On each side of a robot this plate carries the wheel's bearing housing and closes the gear case behind it. The datum is the wheel axis on the body's side wall, x along the robot. The wall's opening reaches 149 mm fore and aft and 89 mm up and down. The frame behind has M6 threads at (±162, 0) and (±85, ±82). The gear case has M6 threads at (0, ±80), (−69, ±40) and (122.5, ±37.5), and 5 mm pins at x −80 and 140. Its pinion turns 91 mm from the axle. The housing has a 70 mm spigot and six 6.6 mm holes on a 90 mm circle, under a 110 mm flange. The tyre's side is 39 mm off the wall. The wheel brings 1.6 kN, 245 N m of tilt, 150 N m of drive. The case's grease must be changed without dismantling the drive. Four are needed a year.

The plate sets the distance between axle and pinion, so accuracy matters in only three places: the 70 mm bore and the two pin holes. Those are cut in one set-up on the mill. The rest is laser cut and drilled from 10 mm 6061, which at four a year needs no casting.

Ten millimetres gives the housing's M6 screws 1.7 diameters of thread. The outline is an octagon, 354 × 190 mm. It overlaps the wall's opening by 28 mm at the ends and 6 mm above and below, and takes in the six frame screws.

Frame and case screws are countersunk, so the face stays flat and 29 mm clear of the tyre. The pins slide in holes 0.03 mm over size, so the case can be taken off and goes back to the same place.

Two M10 × 1 holes, 66 mm from the axle, let grease in above and out below. They lie just outside the housing's flange and open into the case.

The model, in CadQuery:

```python
"""Drive plate."""

import math
import cadquery as cq

CLEAR = {3: 3.4, 4: 4.5, 5: 5.5, 6: 6.6, 8: 9, 10: 11}
SINK = {5: 11.2, 6: 13.44, 8: 17.92}            # heads of ISO 10642
EDGE = 0.5                                      # lead-in chamfer


def circle_of(count, across, start=0):
    turns = [math.radians(start + 360 * k / count) for k in range(count)]
    return [(across / 2 * math.cos(a), across / 2 * math.sin(a)) for a in turns]


def corners(x, y):
    return [(x, y), (-x, y), (-x, -y), (x, -y)]


def shifted(points, x, y=0):
    return [(u + x, v + y) for u, v in points]


def polar(r, degrees):
    return r * math.cos(math.radians(degrees)), r * math.sin(math.radians(degrees))


PLATE_T = 10
SPIGOT_D = 70
HOUSING_SCREWS = circle_of(6, 90, 30)
MODULE = 2
GEAR_TEETH = 69
PINION_TEETH = 22
CENTRES = MODULE * (GEAR_TEETH + PINION_TEETH) / 2
CASE_R = (86, 55)
CASE_WALL = 12
CASE_SCREWS = [polar(CASE_R[0] - CASE_WALL / 2, a) for a in (90, 150, 210, 270)] + shifted([polar(CASE_R[1] - CASE_WALL / 2, a) for a in (50, -50)], CENTRES)
DOWELS = [(CASE_WALL / 2 - CASE_R[0], 0), (CENTRES + CASE_R[1] - CASE_WALL / 2, 0)]
DOWEL_D = 5
DOWEL_SLIDE = DOWEL_D + 0.03
CASE_PLUGS = [polar(66, a) for a in (72, -72)]
CASE_PLUG_D = 10
MODULE_SCREWS = [(162, 0), (-162, 0), *corners(85, 82)]
PLATE_OUTLINE = [(177, 22), (102, 95)]


def drive_plate_outline():
    (x0, y0), (x1, y1) = PLATE_OUTLINE
    half = [(x0, -y0), (x0, y0), (x1, y1), (-x1, y1)]
    return half + [(-x, -y) for x, y in half]


plate = (
    cq.Workplane("XY")
    .polyline(drive_plate_outline()).close()
    .extrude(PLATE_T)
    .edges("|Z").fillet(12)
    .faces(">Z").workplane(origin=(0, 0, 0))
    .hole(SPIGOT_D)
    .faces(">Z").edges(cq.selectors.RadiusNthSelector(-1)).chamfer(EDGE)
    .pushPoints(HOUSING_SCREWS).hole(6)
    .pushPoints(DOWELS).hole(DOWEL_SLIDE)
    .pushPoints(CASE_PLUGS).hole(CASE_PLUG_D)
    .pushPoints(CASE_SCREWS + MODULE_SCREWS).cskHole(CLEAR[6], SINK[6], 90)
)

result = plate
```
